Behind the side wall of a transfer cart sits its sealed electrical cabinet. Electricians open it a few times a year. The cover for its doorway is wanted; 60 a year.

Centre of the doorway as datum:
- Opening 780 × 290 mm, its corners rounded to R90, in a flat 12 mm wall, which can be tapped M6 round it.
- A 2 mm rubber gasket lies between wall and cover and must be pressed evenly, against grinding dust.
- The isolator's handle sits in the cover, 235 mm toward the rear and 60 mm down. Its barrel is 40 mm in diameter.
- The welded wall may put its threads a few tenths of a millimetre out of place.
- Cover and screw heads must stay within 15 mm of the wall, inside the deck's rim.

Since it is opened rarely, a screwed flat plate will do; hinges and latches would only add depth. It is laser cut from 4 mm S235 and painted, 860 × 360 mm, so it laps the opening by 40 mm at the ends and 35 mm above and below.

Twelve M6 screws press the gasket: four along each long edge, 205 to 210 mm apart, and two at each end, 140 mm apart. At 4 mm the plate is too limp to press solid rubber evenly across those gaps: a squeeze of 0.2 mm takes at least 0.4 MPa, or 14 N/mm along the 35 mm lap, and a strip of that width then bows 1.8 mm between screws 210 mm apart. So the gasket's designer is asked for soft closed-cell EPDM, 3 mm thick, with a steel washer, 14 mm across and 2 mm thick, let into it round each of the twelve screws, so that the screws draw it down to 2 mm and no further; at about 0.05 MPa the strip bows 0.23 mm, which leaves over 0.7 mm of squeeze midway, without folded edges. The cover seals only with this gasket.

The screw holes are 7 mm, which lets the screws find threads that sit a little off. The handle's hole is 40.5 mm.

With 2 mm of gasket, 4 mm of plate and button heads of 3.3 mm, it stands 9.3 mm off the wall. The corners are rounded to R10.

The part in build123d (millimetres):

```python
"""Cabinet door."""

from functools import cache
from build123d import *

HATCH_T = 4  # stiff enough for a soft cellular gasket, but not for solid rubber
HATCH_HOLE = 7  # M6, with room for the errors of the welded frame
DOOR_W = 860
DOOR_H = 360
DOOR_SCREWS = [(a, b * 167) for a in (-310, -105, 105, 310) for b in (-1, 1)] + [(a * 416, b * 70) for a in (-1, 1) for b in (-1, 1)]
GEAR = {  # place, size, screw, studs
    "contactor": ((82, -60), (80, 70, 90), 6, [(0, -22), (0, 22)]),
    "resistor": ((22, -60), (30, 76, 20), 4, [(0, -25), (0, 25)]),
    "isolator": ((235, -60), (110, 70, 55), 6, [(-40, 0), (40, 0)]),
    "charger fuse": ((309, -60), (30, 76, 30), 4, [(0, -25), (0, 25)]),
    "control fuse": ((145, -60), (30, 76, 30), 4, [(0, -25), (0, 25)]),
    "safety": ((120, 70), (90, 100, 60), 4, ()),
    "plc": ((225, 70), (100, 90, 60), 4, ()),
    "receiver": ((325, 70), (72, 90, 45), 4, ()),
    "converter": ((363, -60), (70, 100, 50), 4, ()),
}
GEAR["second contactor"] = ((-38, -60), *GEAR["contactor"][1:])
CHARGE_D = 40
CUT = Mode.SUBTRACT


@cache
def make_cabinet_door():
    with BuildPart() as door:
        with BuildSketch():
            RectangleRounded(DOOR_W, DOOR_H, 10)
            with Locations(DOOR_SCREWS):
                Circle(HATCH_HOLE / 2, mode=CUT)
            with Locations(GEAR["isolator"][0]):
                Circle(CHARGE_D / 2 + 0.25, mode=CUT)
        extrude(amount=HATCH_T)
    return door.part


result = make_cabinet_door()
```
